- Job: a rotating wedge in a snake arm's bending joint. It carries compression between two bearing rings. 16 a year.
- Datum: the face on its ring gear is z = 0; 0° is the tall side.
- Ring gear: 76 mm face, 67.3 mm skirt entering to z = 5. Six M2 screws on a 71 mm circle from 30°, entering 2.8 mm; a 2 mm dowel at 45° on the same circle, standing 1.5 mm proud.
- Radial bearing ring: 67.49 mm outside, z = 5 to 8.5, stopped at its far end.
- Slanted bearing ring: 72 mm outside, 3 mm thick. Its mid-plane crosses the axis at z = 34, tilted 11.25°. Its near face has a 64 mm counterbore, 1.7 mm deep, for centring.
- Inside: a fixed wall of 59 mm diameter up to z = 9, then gearing of 58.7 mm up to z = 24.1. Outside: screwdriver access beyond 80 mm.
- Loads: 800 N axial, 24 N m bending, 12 N m torque.
- Indoors, dry. Low mass matters, as the drives lift it.

The loads are modest and the part is lifted by the drives, so I make it a thin 7075-T6 tube, turned and then milled on an angle plate for the slanted face.

The body is 72 mm outside and mostly about 1.5 mm thick beside the windows, 1.2 mm at the thinnest. Ten windows, 13 mm wide, leave posts about 9.6 mm wide. If two of them took the whole 800 N, they would see 800 / (2 × 9.1 × 1.2) = 37 MPa, so strength does not set the wall. The windows lengthen from 13.5 mm on the short side to 25.5 mm on the tall side, following the wedge.

At the slanted end the wall thickens to a lip, with a land about 4 mm wide: 800 N over some 855 mm² is 0.94 MPa on average. The 24 N m bending sets that force 24 N m / 800 N = 30 mm off the axis, so about a third of the land carries it, with some 4 MPa at the worst point. That is little for the alloy, but the ring must bear it too. A 64.09 mm spigot, 1.5 mm high, presses into the ring's counterbore and centres it.

At the other end, one 67.4 mm bore takes both the gear's skirt and the radial ring, which stops on a ledge at 8.5 mm. The 3.5 mm flange holds the screw threads, and slots 2.5 mm deep between them save mass.

The part in CadQuery (millimetres):

```python
"""Spigot cylinder."""

import math
import cadquery as cq

CENTRE_Z = 50
CUT_ANGLE = 11.25
TIGHT = 0.02
LEAD_IN = 0.4
EDGE = 0.3
DOWEL = (2, 6)  # ISO 8734, m6: diameter and length; tight in the ring gear, it slides into this part
PITCH = {2: 0.4, 2.5: 0.45, 3: 0.5, 5: 0.8}
DRILL_POINT = 118
RING_D = 77
LUG_T = 4
SMALL_SCREW = 2
THRUST_T = 4
FLANGE_D = 76
CLAMP_T = 5
RING_GEAR_T = 3
SLOT_SPANS = ((68, 15), (97, 46), (157, 46), (217, 46), (277, 46), (337, 46))  # start and sweep of the slots that lighten the covered faces, between the screws
FLANGE_SLOT = (2, 2.5)
RING_SCREW_COUNT = 6
RING_SCREW_PCD = 71
RING_SCREW_AT = 30
RING_TAP_DEPTH = 3.4
RING_DRILL_DEPTH = 4.1  # the thread lies wholly in the flange; the drill nicks the body above it
RING_DOWEL_AT = 45
RING_DOWEL_DEPTH = 2.5
FLANGE_T = 3.5
BODY_D = 72
BORE_D = 60.5
SEAT_D = 67.4
SEAT_DEPTH = 8.5
SEAT_STOP_D = 64.4
RADIAL_TIGHT = 0.09  # press fit on the diameter, of the radial ring in its bore and of the spigot in the slanted ring; the ring gear also shuts the radial ring in
RELIEF_D = 69
RELIEF_SPAN = (9.5, 23.5)
LIP_T = 2.5
UNDERCUT_D = 68.2
UNDERCUT_H = 13.5
WINDOW_W = 13
WINDOW_START = 8.3
WINDOW_LENGTHS = (25.5, 22.5, 18.5, 15.5, 13.5)  # from the tall side round to the short side, alike both ways
SLANT_T = 3
SPIGOT_D = 64
SPIGOT_H = 1.5


def polar(radius, angle):
    return (radius * math.cos(math.radians(angle)), radius * math.sin(math.radians(angle)))


CLAMP_Z = LUG_T + THRUST_T
RING_GEAR_Z = CLAMP_Z + CLAMP_T
CYLINDER_Z = RING_GEAR_Z + RING_GEAR_T
UNDERCUT_X = -(SLANT_T / 2 + LIP_T + UNDERCUT_H / 2) * math.tan(math.radians(CUT_ANGLE))  # its middle lies on the cylinder's axis
RING_SCREW_XY = [polar(RING_SCREW_PCD / 2, RING_SCREW_AT + 360 / RING_SCREW_COUNT * k) for k in range(RING_SCREW_COUNT)]
RING_DOWEL_XY = polar(RING_SCREW_PCD / 2, RING_DOWEL_AT)
WINDOW_COUNT = 2 * len(WINDOW_LENGTHS)
WINDOWS = [((k + 0.5) * 360 / WINDOW_COUNT, length) for k, length in enumerate(WINDOW_LENGTHS + WINDOW_LENGTHS[::-1])]
SLANT = cq.Location((0, 0, CENTRE_Z - CYLINDER_Z), (0, -CUT_ANGLE, 0))  # the joint centre and its plane, on a cylinder


def point_length(diameter):
    """How far the point of a drill stands ahead of its full diameter."""
    return diameter / 2 / math.tan(math.radians(DRILL_POINT / 2))


def disc(diameter, height, z=0):
    """A cylinder about z, standing on a height."""
    return cq.Workplane("XY", origin=(0, 0, z)).circle(diameter / 2).extrude(height)


def turned(profile):
    """A body of revolution about z from its (radius, z) corners."""
    return cq.Workplane("XZ").polyline(profile).close().revolve(360, (0, 0, 0), (0, 1, 0))


def blind_hole(diameter, depth):
    """A hole up from z = 0, with the drill's point."""
    return turned([(0, 0), (diameter / 2, 0), (diameter / 2, depth), (0, depth + point_length(diameter))])


def tapped_hole(size, tap_depth, drill_depth):
    """A blind tapped hole up from z = 0, with its tap drill and the drill's point."""
    core = size - PITCH[size]
    return turned([(0, 0), (size / 2, 0), (size / 2, tap_depth), (core / 2, tap_depth), (core / 2, drill_depth), (0, drill_depth + point_length(core))])


def arc_slot(radius, start, sweep, width):
    """The outline of a round-ended slot along an arc about the origin."""
    inner, outer = radius - width / 2, radius + width / 2
    middle, end = start + sweep / 2, start + sweep
    return (
        cq.Workplane("XY")
        .moveTo(*polar(inner, start))
        .threePointArc(polar(inner, middle), polar(inner, end))
        .tangentArcPoint(polar(outer, end), relative=False)
        .threePointArc(polar(outer, middle), polar(outer, start))
        .tangentArcPoint(polar(inner, start), relative=False)
        .close()
    )


def wedge_tube(top):
    """The tube with its flange, bores, windows and holes, cut off at a height above the joint's plane."""
    undercut = cq.Plane(SLANT * cq.Location((UNDERCUT_X, 0, -SLANT_T / 2 - LIP_T)))
    cut_off = cq.Plane(SLANT * cq.Location((0, 0, top)))
    tube = (
        disc(FLANGE_D, FLANGE_T)
        .union(disc(BODY_D, CENTRE_Z))
        .cut(disc(BORE_D, CENTRE_Z))
        .cut(disc(SEAT_STOP_D, RELIEF_SPAN[0]))
        .cut(disc(SEAT_D, SEAT_DEPTH))
        .faces("<Z")
        .edges(cq.selectors.RadiusNthSelector(0))
        .chamfer(EDGE)
        .cut(disc(RELIEF_D, RELIEF_SPAN[1] - RELIEF_SPAN[0], RELIEF_SPAN[0]))
        .cut(cq.Workplane(undercut).circle(UNDERCUT_D / 2).extrude(-UNDERCUT_H))
        .cut(cq.Workplane(cut_off).circle(FLANGE_D).extrude(CENTRE_Z))
    )
    for angle, length in WINDOWS:
        side = cq.Plane(origin=(0, 0, WINDOW_START + length / 2), xDir=(0, 0, 1), normal=(*polar(1, angle), 0))
        tube = tube.cut(cq.Workplane(side).slot2D(length, WINDOW_W).extrude(BODY_D))
    for x, y in RING_SCREW_XY:
        tube = tube.cut(tapped_hole(SMALL_SCREW, RING_TAP_DEPTH, RING_DRILL_DEPTH).translate((x, y, 0)))
    tube = tube.cut(blind_hole(DOWEL[0] + TIGHT, RING_DOWEL_DEPTH).translate((*RING_DOWEL_XY, 0)))
    for start, sweep in SLOT_SPANS:
        tube = tube.cut(arc_slot(RING_SCREW_PCD / 2, start, sweep, FLANGE_SLOT[0]).extrude(FLANGE_SLOT[1]))
    return tube


r = (SPIGOT_D + RADIAL_TIGHT) / 2
shoulder = turned([(r, 0), (RING_D / 2, 0), (RING_D / 2, SPIGOT_H + LEAD_IN), (r - 2 * LEAD_IN, SPIGOT_H + LEAD_IN), (r, SPIGOT_H - LEAD_IN)])

result = wedge_tube(SPIGOT_H - SLANT_T / 2).cut(
    cq.Workplane(obj=shoulder.val().moved(SLANT * cq.Location((0, 0, -SLANT_T / 2))))
)
```
